Design the hand lever of a three-way vacuum valve on the side of a bench chamber.

- It turns the valve's plug and shows its setting: it points at the hose barb that is open. The barbs point to front and rear; upright or down means shut.
- Turning takes up to 0.46 N·m. One gloved finger must manage it with less than 20 N.
- The axis is horizontal, 52.5 mm above the bench.
- Datum: the end of the plug's PTFE stem. The stem is 10 mm in diameter, with two flats 7.5 mm apart over its last 7 mm, square to the direction of the plug's side hole. A 2.3 mm pilot hole, 10 mm deep, enters its end.
- A fixed collar ends 8 mm behind the datum. The plug creeps toward it over the years.
- A round cap, 13 mm across, sits over the axis: its plug is 12.06 mm in diameter and 3 mm long, with a 12.5 mm bead 2 mm down. The plug is hollow, 9.8 mm across and 3.3 mm deep.
- Indoors, 5 to 40 °C, mild detergent.
- 3,000 a year.

Finger force sets the length. At 20 N the finger must push at least 460 / 20 = 23 mm from the axis. The arm reaches 38 mm, so a finger 5 mm from the tip needs 460 / 33 = 14 N, and the lever still clears the bench by 14.5 mm when it points down. It narrows from 15 to 10 mm, which makes it a pointer.

It is injection moulded in PP, which stands detergent and carries this load easily: beside the hub, 14 N x 23 mm over about 200 mm³ gives 1.6 MPa. The arm is hollow from behind, with walls of 1.7 to 2.1 mm, so it moulds evenly and looks closed from outside. A solid hub would be 5 to 6 mm thick around most of the socket, about three times the arm's walls, and would sink. So it has a curved slot from behind, 1.5 mm wide and 6.5 mm deep, centred on a 15.2 mm circle and running 270° around the side away from the arm. That leaves walls of about 1.4 to 3.6 mm, the thickest around the cap, where a faint sink can remain.

A socket 6.5 mm deep takes the stem's flats. A tapping screw through a 2 mm web clamps the lever to the stem's end. The cap snaps into a grooved recess above the screw. The lever's back stays 1.5 mm off the collar, so it can follow the plug inward.

The flats also accept the lever half a turn out; assembly must line it up with the plug's side hole.

The model, in build123d:

```python
"""Valve lever. x runs outward along the plug's axis, and the datum, the stem's end, lies at x = ROTOR_END.
The arm points to -y, as does the plug's side hole."""

from math import radians, tan
from build123d import *

CORE_DRAFT = 0.6
ROTOR_END = 57.5
SHAFT_D = 10
SHAFT_AF = 7.5
HUB_D, HUB_FROM, HUB_END = 20, 51, 63
HUB_SLOT_D, HUB_SLOT_W = 15.2, 1.5  # cores the hub, which would sink if it were solid
LEVER_L, ARM_H, TIP_H, TIP_DROP, LEVER_WALL, LEVER_DRAFT = 38, 15, 10, 2, 2, 3
CAP_SEAT_D = 12
CAP_PLUG_L = 3
CAP_BEAD = 0.22
LEVER_SCREW_D = 2.9
LEVER_WEB = 2
LOW = (Align.CENTER, Align.CENTER, Align.MIN)


def turned(*profile):
    """A solid of revolution about x, from (x, diameter) corners."""
    with BuildPart() as solid:
        with BuildSketch():
            Polygon(*[(x, d / 2) for x, d in profile], align=None)
        revolve(axis=Axis.X)
    return solid.part


CAP_SKIRT = [(0, CAP_SEAT_D), (1.6 - CAP_PLUG_L, CAP_SEAT_D), (1 - CAP_PLUG_L, CAP_SEAT_D + 2 * CAP_BEAD), (-CAP_PLUG_L, CAP_SEAT_D - 0.1)]

thick, back = HUB_END - HUB_FROM, Plane.YZ.offset(HUB_FROM)
with BuildPart() as lever:
    with Locations(back):
        Cone(HUB_D / 2, HUB_D / 2 - thick * tan(radians(LEVER_DRAFT)), thick, align=LOW)
    fillet(lever.edges().group_by(Axis.X)[-1], LEVER_WALL)
    for inset, mode in ((0, Mode.ADD), (LEVER_WALL, Mode.SUBTRACT)):
        with BuildPart(mode=mode) as arm:
            root = SHAFT_D / 2 + LEVER_WALL if inset else LEVER_WALL
            with BuildSketch(back):
                Polygon((-root, inset - ARM_H / 2), (-root, ARM_H / 2 - inset), (inset - LEVER_L, TIP_H / 2 - inset), (inset - LEVER_L, inset - TIP_H / 2), align=None)
            extrude(amount=thick, taper=LEVER_DRAFT)
            slope = (0.5 + TIP_DROP) / LEVER_L
            split(bisect_by=Plane((HUB_END - 0.5 - inset, 0, 0), z_dir=(-1, slope, 0)))
            fillet([e for e in arm.edges() if e.center().X > HUB_FROM + 1], LEVER_WALL - inset / 2)
    with BuildSketch(back):
        Circle(SHAFT_D / 2 + 0.12)
        Rectangle(SHAFT_AF + 0.2, HUB_D, mode=Mode.INTERSECT)
    extrude(amount=ROTOR_END - HUB_FROM, taper=CORE_DRAFT, mode=Mode.SUBTRACT)
    # the slot is as deep as the socket, and leaves out the quarter toward the arm
    near, far = HUB_SLOT_D - HUB_SLOT_W, HUB_SLOT_D + HUB_SLOT_W
    lean = 2 * (ROTOR_END - HUB_FROM) * tan(radians(CORE_DRAFT))
    with BuildPart(mode=Mode.SUBTRACT):
        add(turned((HUB_FROM, near), (HUB_FROM, far), (ROTOR_END, far - lean), (ROTOR_END, near + lean)))
        with BuildSketch(back):
            Rectangle(HUB_D, HUB_D, rotation=135, align=(Align.MIN, Align.MIN))
        extrude(amount=thick, taper=-CORE_DRAFT, mode=Mode.SUBTRACT)
    web = ROTOR_END + LEVER_WEB
    add(turned((HUB_END, 0), *[(HUB_END + x, d) for x, d in CAP_SKIRT], (web, CAP_SEAT_D - 0.2), (web, 0)), mode=Mode.SUBTRACT)
    with Locations(Plane.YZ.offset(HUB_END)):
        Hole(LEVER_SCREW_D / 2 + 0.2, thick)

result = lever.part
```
